Cable trays run along the outside of a gantry's beam, each on two brackets. Design the bracket.

Distances are from the face of a 60 mm square pad on the beam's side.
- The tray is flat underneath, 175 mm wide, and centred 90 mm from the face.
- It is held by M5 screws from above, at 16.5 and 163.5 mm. They pass through 2 mm of tray and are 10 mm long.
- The tray's underside lies 10 mm below the pad's upper edge. The bracket must stay within the pad's height, and within 200 mm of its face, as people walk past.
- Besides the cable chain, it must bear 200 N at its outer end when someone leans on the tray.
- 72 a year.

Equal angle, 40 x 40 x 5 in S235, already has both things that this bracket needs: a flat leg for the tray and an upright leg for stiffness. It is sawn to 180 mm and welded to the pad by its end, without folding or gussets.

One leg lies level under the tray, and the other points down from it. Forty millimetres fits the 50 mm of pad below the tray and leaves room for the weld. The length carries the tray's full width, which ends at 177.5 mm.

Leaning with 200 N at the tip gives 200 x 180 / 1,900 = 19 MPa at the root.

The two M5 threads are cut straight through the level leg, on its centre line. The screws have 8 mm left after the tray and the leg is 5 mm thick, so the whole thickness is used.

CAD program (FreeCAD, mm):

```python
"""X tray arm. X runs out from the pad's face and Y points down, so the leg along Z is the level one under the tray."""

import FreeCAD as App
import Part
from FreeCAD import Vector

Y = Vector(0, 1, 0)
BOTH = (-1, 1)
GUIDE_30 = dict(w=28, h=26, pitch=80, screw=8, seat=14, high=42, wide=90, long=98, body=70, flange=16, holes=(52, 72), tap=10)
POST_Y = 1250
FRAME_TUBE = (200, 200, 8)
HALF = FRAME_TUBE[0] / 2
BEAM_TOP = 1740
PAD_T = 12
SHOE = (520, 200, 20)
SHOE_Z = BEAM_TOP + PAD_T + GUIDE_30["high"]
SHOE_TOP = SHOE_Z + SHOE[2]
CHAIN_H = 35
CHAIN_END = (90, 10)
X_CHAIN = dict(w=136, r=75, fixed=3700, moving=1015, inside=None, divider=0)
X_LOOP = (-1590, -1445, SHOE_TOP - CHAIN_END[1] - CHAIN_H / 2 - X_CHAIN["r"])
TRAY_EDGE = 14
X_TRAY = (1400, 175, 45)
ARM_ANGLE = (40, 5)
ARM_PAD = (60, 60, 5)
X_ARM_L = 180


def holes(diameter, points, direction, depth):
    return [Part.makeCylinder(diameter / 2, depth, point, direction) for point in points]


def angle_bar(section, length):
    """Equal angle from x = 0, its heel on the X axis."""
    leg, wall = section
    return Part.makeBox(length, leg, wall).fuse(Part.makeBox(length, wall, leg)).removeSplitter()


length = X_ARM_L
tray = X_TRAY
centre = -X_LOOP[1] - POST_Y - HALF - ARM_PAD[2]

piece = angle_bar(ARM_ANGLE, length)
piece = piece.cut(holes(5, [Vector(centre + j * (tray[1] / 2 - TRAY_EDGE), 0, ARM_ANGLE[0] / 2) for j in BOTH], Y, 8))

result = piece
Part.show(result)
```
